- Joins a gear motor to a drive wheel outdoors and carries the wheel.
- Datum: z along the axle, 0 at the chassis face, outward.
- Motor shaft: Ø14, ends at z = 29.5, with a key 5 x 5 x 25 from z = 3.5 that stands 2 mm proud.
- Housing: bore Ø34 round the motor end; a Ø8 port through its wall at z = 17; circlip Ø28 inside at z 36.6 to 37.9.
- Bearing 15 x 32 x 13 at z 38 to 51; inner ring Ø20.4 outside, turning with the shaft.
- Seal sleeve, Ø15 bore, z 51 to 63.
- Wheel: Ø15 bore, z 63 to 92, key 5 x 5 x 25 centred on z = 77; an M6 screw and washer clamp it at z = 92.
- Loads: 15 N m; 500 N across the axle at z = 71.
- Needed: 3,000 a year.

500 N acts 26.5 mm outside the bearing's middle: 13 N m on Ø15, or 40 MPa, with 23 MPa of torsion. Strength is easy, so free-cutting 303 stainless is chosen for turning and for wet grass.

- **Motor end:** a Ø26 socket with a blind bore. A broach can't pass through that, so the key slot is milled from outside, right through the wall. An M6 set screw opposite, under the housing's port, takes up the key's play.
- **Shoulder:** Ø19 from z = 34, so that it touches only the bearing's inner ring.
- **Journal:** ground to Ø15.005, a light press fit for the turning ring. Beyond it the shaft is Ø14.97, so the bearing, sleeve and wheel slide over.
- **Wheel end:** it stops at z = 91.5, half a millimetre inside the wheel, so the washer clamps the wheel and not the shaft.

The model, in CadQuery:

```python
"""Wheel shaft."""

import cadquery as cq

MOTOR_SHAFT = 14
BEARING_Z = 38
SHAFT_D, COUPLING_D, COUPLING_Z, SHAFT_END = 15, 26, (3.5, 34), 91.5
KEY_Z = 77
SET_SCREW_Z = 17

BEARING_W = 13
JOURNAL_D, JOURNAL_END = SHAFT_D + 0.005, BEARING_Z + BEARING_W - 0.5  # ground to the middle of 15 k5, for the bearing's turning inner ring
HUB_SEAT_D = SHAFT_D - 0.03  # the bearing slides over it, and the seal sleeve and the hub onto it
SHOULDER_D, SOCKET_END, END_THREAD = 19, 31, (12, 16)  # depth of the M6 thread, and of its drill
WHEEL_KEY, MOTOR_KEY_Z = (5, 25, 3), 16  # DIN 6885, on the motor's shaft too: width, length, depth in the shaft
KEY_PLAY, KEY_LEAD = 0.05, 1  # the motor's key slides into its slot (D10); the set screw opposite takes up the play
MOTOR_SOCKET, KEY_SLOT_END = MOTOR_SHAFT + 0.02, MOTOR_KEY_Z + (WHEEL_KEY[1] - WHEEL_KEY[0]) / 2 + 1.5

r, big, bore, width = HUB_SEAT_D / 2, COUPLING_D / 2, MOTOR_SOCKET / 2, WHEEL_KEY[0] + KEY_PLAY

shaft = (
    cq.Workplane("XZ")
    .polyline([
        (0, SOCKET_END), (bore, SOCKET_END), (bore, COUPLING_Z[0] + 0.5), (bore + 0.5, COUPLING_Z[0]),
        (big - 0.5, COUPLING_Z[0]), (big, COUPLING_Z[0] + 0.5), (big, COUPLING_Z[1]),
        (SHOULDER_D / 2, COUPLING_Z[1]), (SHOULDER_D / 2, BEARING_Z),
        (JOURNAL_D / 2, BEARING_Z), (JOURNAL_D / 2, JOURNAL_END),
        (r, JOURNAL_END + 0.5), (r, SHAFT_END - 0.5), (r - 0.5, SHAFT_END), (0, SHAFT_END),
    ])
    .close()
    .revolve(360, (0, 0, 0), (0, 1, 0))
    .faces(">Z").workplane(origin=(0, 0, SHAFT_END)).hole(6, END_THREAD[0])
    .faces(">Z").workplane(origin=(0, 0, SHAFT_END)).hole(5, END_THREAD[1])
)

key_bottom = SHAFT_D / 2 - WHEEL_KEY[2]
wheel_key_slot = (
    cq.Workplane("YZ", origin=(key_bottom, 0, KEY_Z))
    .slot2D(WHEEL_KEY[1], WHEEL_KEY[0], 90)
    .extrude(big - key_bottom)
)

slot_depth = 1 - bore + big
motor_key_slot = (
    cq.Workplane("YZ", origin=(-big, 0, KEY_SLOT_END / 2))
    .slot2D(KEY_SLOT_END + width, width, 90)
    .extrude(slot_depth)
)
key_lead_in = (
    cq.Workplane("YZ", origin=(-big, 0, 0))
    .polyline([
        (width / 2 + KEY_LEAD, COUPLING_Z[0]), (width / 2, COUPLING_Z[0] + 2 * KEY_LEAD),
        (-width / 2, COUPLING_Z[0] + 2 * KEY_LEAD), (-width / 2 - KEY_LEAD, COUPLING_Z[0]),
    ])
    .close()
    .extrude(slot_depth)
)

set_screw_hole = cq.Workplane("YZ", origin=(0, 0, SET_SCREW_Z)).circle(6 / 2).extrude(big)

result = shaft.cut(wheel_key_slot).cut(motor_key_slot).cut(key_lead_in).cut(set_screw_hole)
```
